A 63 kg pendulum steers a ball-shaped robot by swinging 25 degrees each way under its frame, and hangs from one of these at each end, on a 30 × 62 × 16 bearing that stands 8 to 24 mm outside the frame's end plate. Below the swing axis, the weight's end face lies 4 mm outside the plate, with M10 threads 38 mm to each side at 230 and 262 mm and an 8 mm dowel at 246 mm; a gear or a retaining ring goes on the outside by six M8 on an 88 mm circle, and a lead block by two M8, 80 mm apart, at 202 or 167 mm. At the rear, 36 mm rubber-bushed pins 102 mm to each side and 40 mm below the axis must stop it at 26 degrees, a belt pulley turns 33 mm outside the plate, the drive peaks at 285 N m, bumps reach 10 g, and 200 are needed a year.

Mass near the swing axis adds little to the pendulum's moment, so I keep this part light and mill it from 16 mm thick 6061.

It is 112 mm wide, which brings its straight flanks on to the bushes at 26 degrees. A 12 mm deep pocket leaves a 4 mm floor between two 18 mm ribs. That section still has 25,600 mm³ against sideways bending, so 285 N m gives 11 MPa. Half the pendulum at 10 g, 3.1 kN on 880 mm², adds 3.5 MPa, and about 10 more because the bearing pulls 6 mm outside the section's middle.

The bearing seat is bored 12 mm deep to a 4 mm shoulder. The bearing stands 4 mm proud, so it also centres the gear or ring that holds it. All M8 holes are tapped through. Both ends get the same part with every hole, which saves a second program and jig. Bore and pocket are cut in the vise; then the arm is screwed to a plate by its own holes for the outline.

The model, in FreeCAD:

```python
"""Pendulum arm.

z runs outward along the swing axis from the robot's centre, so the end plate's outer face is at z = 186; y points up.
"""

import math

import FreeCAD as App
import Part
from FreeCAD import Vector

ARM_BEARING = (30, 62, 16)
TIGHT = 0.02
ARM_SEAT = ARM_BEARING[1] - TIGHT
LEAD = 0.5
POCKET_R = 12
ARM_Z, ARM_T, ARM_W, ARM_L, ARM_SHOULDER, ARM_BORE, ARM_PCD = 190, 16, 112, 276, 4, 56, 88
ARM_POCKET = (76, 82, -115, 12)  # width, length, middle, depth
ARM_SCREW_X = 38
ARM_SCREW_DROPS = (230, 262)
ARM_DOWEL_DROP = 246
JOURNAL_Z = ARM_Z + ARM_SHOULDER
BALLAST_PITCH = 80
TRIM_DROPS = (202, 167)  # a lead block on the front arm's lower seat balances the momentum wheel at the rear; the upper seat is for trimming other loads
CLEAR = {3: 3.4, 4: 4.5, 5: 5.5, 6: 6.6, 8: 9, 10: 11}  # ISO 273


def polar(r, angle):
    return r * math.cos(math.radians(angle)), r * math.sin(math.radians(angle))


def circle_of(count, diameter, start=0):
    return [polar(diameter / 2, start + 360 * k / count) for k in range(count)]


def post(points, d, z0, z1):
    """A cylinder at each point, from z0 to z1."""
    return [Part.makeCylinder(d / 2, z1 - z0, Vector(x, y, z0)) for x, y in points]


def lead_in(z, d):
    """Chamfers the mouth of a bore."""
    return Part.makeCone(d / 2 - LEAD, d / 2 + LEAD, 2 * LEAD, Vector(0, 0, z - 2 * LEAD))


ARM_FACE = ARM_Z + ARM_T
ARM_SCREWS = [(s * ARM_SCREW_X, -drop) for s in (1, -1) for drop in ARM_SCREW_DROPS]
ARM_HOLES = [
    (circle_of(6, ARM_PCD), 8),
    (ARM_SCREWS, CLEAR[10]),
    ([(0, -ARM_DOWEL_DROP)], 8),
    ([(s * BALLAST_PITCH / 2, -drop) for drop in TRIM_DROPS for s in (1, -1)], 8),
]


def arm_outline():
    x, y, r = ARM_W / 2, -ARM_L, 10
    m = r * (1 - math.sqrt(0.5))  # from a corner's sides to the middle of its arc

    def at(px, py):
        return Vector(px, py, ARM_Z)

    edges = [
        Part.Arc(at(x, 0), at(0, x), at(-x, 0)).toShape(),
        Part.LineSegment(at(-x, 0), at(-x, y + r)).toShape(),
        Part.Arc(at(-x, y + r), at(-x + m, y + m), at(-x + r, y)).toShape(),
        Part.LineSegment(at(-x + r, y), at(x - r, y)).toShape(),
        Part.Arc(at(x - r, y), at(x - m, y + m), at(x, y + r)).toShape(),
        Part.LineSegment(at(x, y + r), at(x, 0)).toShape(),
    ]
    return Part.Face(Part.Wire(edges))


def arm_pocket():
    width, length, middle, depth = ARM_POCKET
    box = Part.makeBox(width, length, depth, Vector(-width / 2, middle - length / 2, ARM_FACE - depth))
    upright = [e for e in box.Edges if e.BoundBox.ZLength > depth / 2]
    return box.makeFillet(POCKET_R, upright)


def make_pendulum_arm():
    arm = arm_outline().extrude(Vector(0, 0, ARM_T))
    arm = arm.cut(arm_pocket())
    arm = arm.cut(Part.makeCylinder(ARM_BORE / 2, ARM_T, Vector(0, 0, ARM_Z)))
    arm = arm.cut(Part.makeCylinder(ARM_SEAT / 2, ARM_FACE - JOURNAL_Z, Vector(0, 0, JOURNAL_Z)))
    arm = arm.cut(lead_in(ARM_FACE, ARM_SEAT))
    for points, d in ARM_HOLES:
        arm = arm.cut(post(points, d, ARM_Z, ARM_FACE))
    return arm.removeSplitter()


result = make_pendulum_arm()
Part.show(result)
```
